Behind a desktop robot's turntable, a cover shields the computer, and this part closes its back and carries the rear of its lid. Heights count from the base plate's top, lengths from a line through two screw holes in that plate, 60 mm apart, where M3 screws come up from below. The lid is 112 mm wide; its underside is 45.5 mm up. Two M3 screws go down through it, 102 mm apart and 13.5 mm ahead of the line. The computer's sockets end 4.3 mm ahead of the line, above 5 mm height. Cup nuts, 8 mm across and 8 high, stand 54 mm either side of the middle, 0.5 mm behind the line. The plate ends 12.5 mm behind it. A hand leaning on the lid puts up to 50 N on this part. Warm air should get out. Yearly need: 2,000.

The part has to offer threads at its foot and top and stand clear of the sockets between them. One strip of 1.5 mm 5052, folded three times, does that: a foot, an upright 7 mm behind the screw line, a slope of 55° leaning forward, and a flange under the lid.

1.5 mm is too thin for M3 threads, so self-clinching nuts go into 4.2 mm holes, two in the foot and two in the flange. The wall is 112 mm wide like the lid, but its foot only 90, which leaves 5 mm to the cup nuts.

The lid's 50 N acts 20.5 mm ahead of the upright. At the 90 mm wide lower edge that gives 50 × 20.5 / 33.8 = 30 MPa, so the thin sheet is enough. A slot of 38 x 7 mm in the slope and four 4.8 mm holes in the upright let warm air out.

CAD program (build123d, mm):

```python
"""Rear wall. The base plate's top is at z = 8 and the line through the foot's two screws at y = 199.5; y points to the rear."""

from math import cos, radians, sin, tan
from build123d import *

THIN = 1.5
THICK = 3
CLINCH_HOLE = 4.2  # self-clinching nut M3, where the sheet is too thin for a thread
CUP_H = 5
PLATE_TOP = CUP_H + THICK
COVER_W = 112
COVER_Z = 53.5
COVER_SCREWS = [(x, y) for y in (87, 186) for x in (-51, 51)]
REAR_Y, REAR_KNEE, REAR_SLOPE, REAR_TAB, REAR_TOE, REAR_FOOT_W = 206.5, 36, 55, 181, 194.5, 90
FOOT_SCREWS = [(x, y) for y in (48, 199.5) for x in (-30, 30)]
LOW = (Align.CENTER, Align.CENTER, Align.MIN)


def both_sides(points):
    return [(s * x, y) for x, y in points for s in (-1, 1)]


def folded(plane, middle, t):
    """The section of a folded sheet, from the corners of its middle line."""
    with BuildSketch(plane) as section:
        with BuildLine():
            FilletPolyline(*middle, radius=1.5 * t)
        trace(line_width=t)
    return section.sketch


foot, top = PLATE_TOP + THIN / 2, COVER_Z - THIN / 2
head = REAR_Y - (top - REAR_KNEE) / tan(radians(REAR_SLOPE))
slope = Plane((0, REAR_Y, REAR_KNEE), x_dir=(-1, 0, 0), z_dir=(0, sin(radians(REAR_SLOPE)), cos(radians(REAR_SLOPE))))
with BuildPart() as wall:
    extrude(folded(Plane.YZ, [(REAR_TOE, foot), (REAR_Y, foot), (REAR_Y, REAR_KNEE), (head, top), (REAR_TAB, top)], THIN), COVER_W / 2, both=True)
    with Locations(*both_sides([((COVER_W + REAR_FOOT_W) / 4, REAR_Y)])):  # the foot stops short of the cups' nuts
        Box((COVER_W - REAR_FOOT_W) / 2, 30, PLATE_TOP + 3 * THIN, align=LOW, mode=Mode.SUBTRACT)
    fillet(wall.edges().filter_by(Axis.Z).group_by(Axis.Y)[0], 2)
    with BuildSketch(slope):
        with Locations((0, 9.5)):
            SlotOverall(38, 7)
    extrude(amount=THIN, both=True, mode=Mode.SUBTRACT)
    with BuildSketch(Plane.XZ.offset(-REAR_Y)):
        with Locations((0, 21.5)), GridLocations(87, 8, 2, 2):
            Circle(2.4)
    extrude(amount=THIN, both=True, mode=Mode.SUBTRACT)
    with Locations(*[(x, y, foot) for x, y in FOOT_SCREWS[2:]], *[(x, y, top) for x, y in COVER_SCREWS[2:]]):
        Cylinder(CLINCH_HOLE / 2, THIN, mode=Mode.SUBTRACT)

result = wall.part
```
